- The part bolts a servo motor to its machine and holds the front bearing and shaft seal.
- Datum: mounting face, z into the motor.
- Machine: NEMA 23, pilot 38.10 +0/-0.05 mm, 2.29 mm high; four 5.2 mm holes on a 47.14 mm square. The plate's bore may have a sharp edge.
- Housing: front end at z = 6.98, bore 50 mm, sealed by an O-ring of 1 mm cord. Four M2.5 screws from behind at ±24.5, ±15.1 mm end at z = 1.1.
- Bearing: 22 x 7 mm, z = 2.5 to 9.5, fixed both ways, backed by a DIN 472 circlip.
- Seal: for a 22.22 mm bore, 3.2 mm wide, its inner face at z = 1.0.
- Insulated end turns fill a ring from 27.1 to 44.3 mm diameter, from z = 5.8 inward.
- Loads: 101 N across the bearing; or, along the shaft, 123 N toward the machine or 53 N away from it.
- IP65 wash-down; 3,000 a year.

Hub, spigot and ribs around a deep ring-shaped well would be slow to mill 3,000 times a year. I die-cast the flange in A380, with 2 degrees of draft outside and 3 in the well, and leave 0.4 mm for turning where it fits something.

The well drops to a web of 2.5 mm, or 4.8 mm behind the pilot, so the end turns reach in between hub and spigot. Four low ribs stiffen the web and stop at z = 5, below the windings.

A lip of 18 mm bore and 1.5 mm thickness parts seal from bearing and takes the forward thrust. The bearing seat is 22.02 mm, which leaves a thin film for retaining compound; the circlip groove behind it is the second stop. Only about 0.9 mm of land is left behind that groove, so the bond should carry the load first.

The pilot's root is undercut by 0.25 mm, so that a sharp-edged plate seats flat. The M2.5 holes are tapped right through, which gives 5.9 mm of engagement.

The part in CadQuery (millimetres):

```python
"""Front flange."""

from math import radians, tan
import cadquery as cq

FRAME, FRAME_R, FLANGE_T = 57.66, 5, 6.98
PILOT_D, PILOT_H = 38.08, 2.29  # 38.10 +0/-0.05
UNDERCUT_W, UNDERCUT_DEPTH = 0.4, 0.25  # at the pilot's root, so that a sharp-edged plate seats flat
BOLT_SQUARE, BOLT_D = 47.14, 5.2
FLANGE_PARTING = 4.5
DRAFT, CORE_DRAFT, CAST_R, LEAD_IN, BREAK = 2, 3, 0.8, 0.5, 0.3
FRONT_BORE = 50
SPIGOT_L, SPIGOT_WALL, SPIGOT_PLAY = 5, 2.25, 0.04
GROOVE_AT = 1.8
GROOVE_W = 1.5
GROOVE_DEPTH = 0.8
FRONT_HUB_D = 26
WEB_T = 2.5
RIB_W = 2.4
FLANGE_RIB_TOP = 5
TIE_X = 24.5
TIE_Y = 15.1
SCREW = 2.5
BEARING_W = 7
SEAT_D = 22.02
LIP_D = 18
LIP_T = 1.5
SEAL_SEAT_D = 22.22
SEAL_FLOOR = 1
CLIP_GROOVE_D = 23
CLIP_GROOVE_W = 1.1
FRONT_BEARING_Z = SEAL_FLOOR + LIP_T
CLIP_Z = FRONT_BEARING_Z + BEARING_W


def slope(angle):
    return tan(radians(angle))


def turned(points):
    """A profile of (radius, z), revolved about z."""
    return cq.Workplane("XZ").polyline(points).close().revolve(360, (0, 0, 0), (0, 1, 0))


def well(bore, hub, floor, ribs_top, top):
    """The room between an end shield's hub and spigot, with its four ribs left standing; it opens toward top."""
    inner, outer, lean = hub / 2, bore / 2 - SPIGOT_WALL, (ribs_top - floor) * slope(CORE_DRAFT)
    rise = (top - ribs_top) * slope(CORE_DRAFT)
    rib_l, rib_w = 2 * outer + 2, RIB_W + 2 * lean
    pockets = (
        cq.Sketch()
        .circle(outer - lean)
        .circle(inner + lean, mode="s")
        .rect(rib_l, rib_w, mode="s")
        .rect(rib_w, rib_l, mode="s")
        .vertices()
        .fillet(2 * CAST_R)
        .reset()
    )
    room = (
        cq.Workplane("XY", origin=(0, 0, floor))
        .placeSketch(pockets)
        .extrude(top - floor, taper=-CORE_DRAFT)
        .faces("<Z")
        .edges()
        .fillet(CAST_R)
    )
    over_ribs = (
        turned([(inner + BREAK, ribs_top), (outer - BREAK, ribs_top), (outer - BREAK + rise, top), (inner + BREAK - rise, top)])
        .faces("<Z")
        .edges()
        .fillet(CAST_R * 0.75)
    )
    return room.union(over_ribs)


top, pilot, seal, seat, groove = FLANGE_T + SPIGOT_L, PILOT_D / 2, SEAL_SEAT_D / 2, SEAT_D / 2, CLIP_GROOVE_D / 2
spigot, root = (FRONT_BORE - SPIGOT_PLAY) / 2, FRONT_BORE / 2 - GROOVE_DEPTH

# square flange, drafted both ways from its parting line
rim = cq.Sketch().rect(FRAME, FRAME).vertices().fillet(FRAME_R).reset()
parting = cq.Workplane("XY", origin=(0, 0, FLANGE_PARTING)).placeSketch(rim)
upper = parting.extrude(FLANGE_T - FLANGE_PARTING, combine=False, taper=DRAFT)
lower = parting.extrude(-FLANGE_PARTING, combine=False, taper=DRAFT)
flange = upper.union(lower)

# pilot with its undercut, spigot with its O-ring groove and lead-in
flange = flange.union(
    turned([
        (0, -PILOT_H),
        (pilot - LEAD_IN, -PILOT_H),
        (pilot, LEAD_IN - PILOT_H),
        (pilot, -UNDERCUT_W - UNDERCUT_DEPTH / slope(30)),
        (pilot - UNDERCUT_DEPTH, -UNDERCUT_W),
        (pilot - UNDERCUT_DEPTH, FLANGE_PARTING),
        (spigot, FLANGE_PARTING),
        (spigot, FLANGE_T + GROOVE_AT),
        (root, FLANGE_T + GROOVE_AT),
        (root, FLANGE_T + GROOVE_AT + GROOVE_W),
        (spigot, FLANGE_T + GROOVE_AT + GROOVE_W),
        (spigot, top - LEAD_IN),
        (spigot - LEAD_IN * slope(30), top),
        (0, top),
    ])
)

flange = flange.cut(well(FRONT_BORE, FRONT_HUB_D, WEB_T, FLANGE_RIB_TOP, top))

# seal seat, lip, bearing seat and circlip groove
flange = flange.cut(
    turned([
        (0, -PILOT_H),
        (seal + LEAD_IN, -PILOT_H),
        (seal, LEAD_IN - PILOT_H),
        (seal, SEAL_FLOOR),
        (LIP_D / 2, SEAL_FLOOR),
        (LIP_D / 2, FRONT_BEARING_Z),
        (seat, FRONT_BEARING_Z),
        (seat, CLIP_Z),
        (groove, CLIP_Z),
        (groove, CLIP_Z + CLIP_GROOVE_W),
        (seat, CLIP_Z + CLIP_GROOVE_W),
        (seat, top - LEAD_IN),
        (seat + LEAD_IN, top),
        (0, top),
    ])
)

result = (
    flange.copyWorkplane(cq.Workplane("XY", origin=(0, 0, top)))
    .rarray(BOLT_SQUARE, BOLT_SQUARE, 2, 2)
    .hole(BOLT_D)
    .rarray(2 * TIE_X, 2 * TIE_Y, 2, 2)
    .hole(SCREW)
)
```
